A potentiometer sits in a recess in the ceiling of a servo's wiring pocket and must be held up there without rattle. Datum: the ceiling, on the output axis.
- Potentiometer: 13 mm across, its underside 0.8 mm above the ceiling. Three solder pins, 0.8 mm thick, hang down at x 8, y -2, 0 and 2, to 1.7 mm below the ceiling.
- Cushion: an O-ring, 11 mm bore and 1 mm cord, between the potentiometer and this part, to be squeezed to 0.8 mm.
- Output shaft: 4 mm across, ends 0.5 mm below the ceiling and turns.
- M3 threads 5.8 mm deep in the ceiling at (0, ±10.6). One screw also clamps a cable-shield terminal.
- The pocket is 28 mm wide in y, and leads are folded below.
- Yearly: 500.

The part only has to lie against a flat ceiling and press a soft ring up against the potentiometer, so a flat plate does it: 1 mm 304 stainless sheet, laser-cut and tumbled so that no edge cuts the leads.

Screwed flat to the ceiling, it closes the O-ring's space to exactly 0.8 mm. The squeeze does not depend on how hard the screws are tightened.

The plate is 13 mm wide, which supports the whole O-ring, 13 mm across its outside. Its edge is then at x 6.5, and the nearest side of the solder pins at 7.6, so they pass 1.1 mm clear. The length of 27.4 mm reaches past both screws and fits the 28 mm pocket.

A 7 mm centre hole clears the turning shaft. The screw holes are 3.4 mm. Bare stainless also gives the shield terminal a clean metal seat, but the path on to the anodised case needs threads left bare.

CAD program (build123d, mm):

```python
"""Retainer. Its underside is at z = 0; its top, at z = 1, lies against the ceiling."""

from build123d import *

RETAINER_L, RETAINER_W, RETAINER_T, RETAINER_R, RETAINER_BORE, RETAINER_HOLE = 27.4, 13, 1, 3.5, 7, 3.4
RETAINER_SCREWS = [(0, side * 10.6) for side in (-1, 1)]

with BuildPart() as plate:
    with BuildSketch():
        RectangleRounded(RETAINER_W, RETAINER_L, RETAINER_R)
        Circle(RETAINER_BORE / 2, mode=Mode.SUBTRACT)
        with Locations(*RETAINER_SCREWS):
            Circle(RETAINER_HOLE / 2, mode=Mode.SUBTRACT)
    extrude(amount=RETAINER_T)

result = plate.part
```
